The control board of a mobile robot stands upright on a steel post that is much narrower than the board. Design what joins the two, for 1,000 robots a year. From the board's centre, the post's face is 45 mm wide and has M4 threads 30 mm above and below. The board is FR4, measures 130 × 96 × 1.6 mm and has 3.2 mm holes at ±60 and ±43 mm; its back must stay 10 mm clear for solder joints and screw heads. Technicians push plugs in from the front with up to 40 N, as far as 59 mm to one side, at heights of 0 and ±18 mm, and 58 mm to the other, and, along the upper and lower edges, as near as 8 mm to the middle. A plate closes the space 52 mm above the centre. The surroundings are indoor, with some dust.

A flat plate spreads the post's two threads to eight points on the board. I cut it from 2 mm aluminium sheet by laser, with no bends.

The worst push on the plate is 40 N, 36.5 mm beyond the post's edge. That gives 40 × 36.5/(98 × 2²/6) = 22 MPa and bends the plate by about 0.15 mm.

The board itself needs more than its corners to rest on. They are 120 mm apart along it and 86 mm across, and a push near an edge bends mostly a strip half as wide as that span. Without further supports, a plug pushed in 8 mm from the middle bends it by 40 × 52² × 68²/(3 × 20,000 × 60 × 1.6³/12 × 120) = 3.4 mm, and one halfway up its end by 40 × 86³/(48 × 20,000 × 43 × 1.6³/12) = 1.8 mm, which can crack solder joints. So the plate has four more 4.2 mm holes with standoffs, at 0 and ±43 mm and, between the plugs, at ±60 and 9 mm, and I ask the board's designer for 3.2 mm holes over them. The longest span is then 60 mm and bends by 40 × 60³/(48 × 20,000 × 30 × 1.6³/12) = 0.9 mm.

The outline is 132 × 98 mm with 4 mm corners. It stands 1 mm outside the board all round, protects its edge, and ends 3 mm below the closing plate. In all, eight 4.2 mm holes take pressed-in standoffs 12 mm long, with their heads flush at the back, as two of them lie against the post; the sheet takes up 2 mm of that, which leaves 10 mm clear behind the board. Two 4.5 mm holes lie over the post's threads, and their screw heads disappear behind the board, so the carrier goes on first.

The part in build123d (millimetres):

```python
"""Control carrier. It is drawn lying flat: y points up on the robot, and z from the post to the board."""

from build123d import *

SHEET_T = 2
CONTROL_BOARD = (130, 96)
POST_SCREWS = ((0, 30), (0, -30))
BOARD_RESTS = ((0, 43), (0, -43), (60, 9), (-60, 9))  # standoffs between the corners, against the push of the plugs
CLEAR = {3: 3.4, 4: 4.5, 5: 5.5, 6: 6.6, 8: 9}
STANDOFF_HOLE = 4.2
QUARTERS = ((1, 1), (-1, 1), (-1, -1), (1, -1))


def four(x, y):
    return [(i * x, j * y) for i, j in QUARTERS]


def board_holes(size, at=(0, 0)):
    return [(at[0] + x, at[1] + y) for x, y in four(size[0] / 2 - 5, size[1] / 2 - 5)]


def holes(d, places):
    """Cuts round holes from the sketch that is being drawn."""
    add([Pos(*p) * Face(Wire.make_circle(d / 2)) for p in places], mode=Mode.SUBTRACT)


with BuildPart() as carrier:
    with BuildSketch():
        RectangleRounded(CONTROL_BOARD[0] + 2, CONTROL_BOARD[1] + 2, 4)
        holes(STANDOFF_HOLE, [*board_holes(CONTROL_BOARD), *BOARD_RESTS])
        holes(CLEAR[4], POST_SCREWS)
    extrude(amount=SHEET_T)

result = carrier.part
```
